Between a small piston and its rod we need a firm face for a soft end stop to land on, which also covers the piston's magnet.

All sizes are about the rod axis. The rod has a shoulder 3.6 mm across with an M2.5 thread below it; the piston screws onto that thread and clamps this part. The piston's end is a flat spigot, 4.45 mm across at its face. Round it lies a brittle ring magnet, 9 mm outside and 5 inside, its face 0.15 mm below the spigot's. It must carry no load, and switches outside the cylinder read its field.

The stop is a ring bearing from 4.5 to 7.5 mm diameter, with up to 73 N. The cylinder bore is 10 mm and must not be touched. Quantity: 3,000 a year.

The load arrives outside the spigot that supports it, so the part works as a small bending plate. At 1 mm thick, 73 N acting about 0.8 mm outside the spigot's edge gives 73 x 0.8 x 6 / (π x 4.45), about 25 MPa. That is little for stainless steel, and the 0.15 mm gap to the magnet stays open.

303 is chosen because it is practically non-magnetic and does not short the field that the switches read.

The outside is 9 mm, which covers the magnet and leaves 0.5 mm to the bore all round. It can be drilled and parted from bright bar of that size without turning the rim, then ground parallel so that it clamps square.

The hole is 2.55 mm, a close fit over the thread. A small countersink on the rod's side clears the corner under the shoulder.

The part in CadQuery (millimetres):

```python
"""Magnet washer."""

import cadquery as cq

WASHER_D, WASHER_BORE, WASHER_T, WASHER_EDGE = 9, 2.55, 1, 0.15

result = (
    cq.Workplane("XY")
    .circle(WASHER_D / 2)
    .extrude(WASHER_T)
    .faces(">Z")
    .workplane()
    .cskHole(WASHER_BORE, WASHER_BORE + 2 * WASHER_EDGE, 90)
)
```
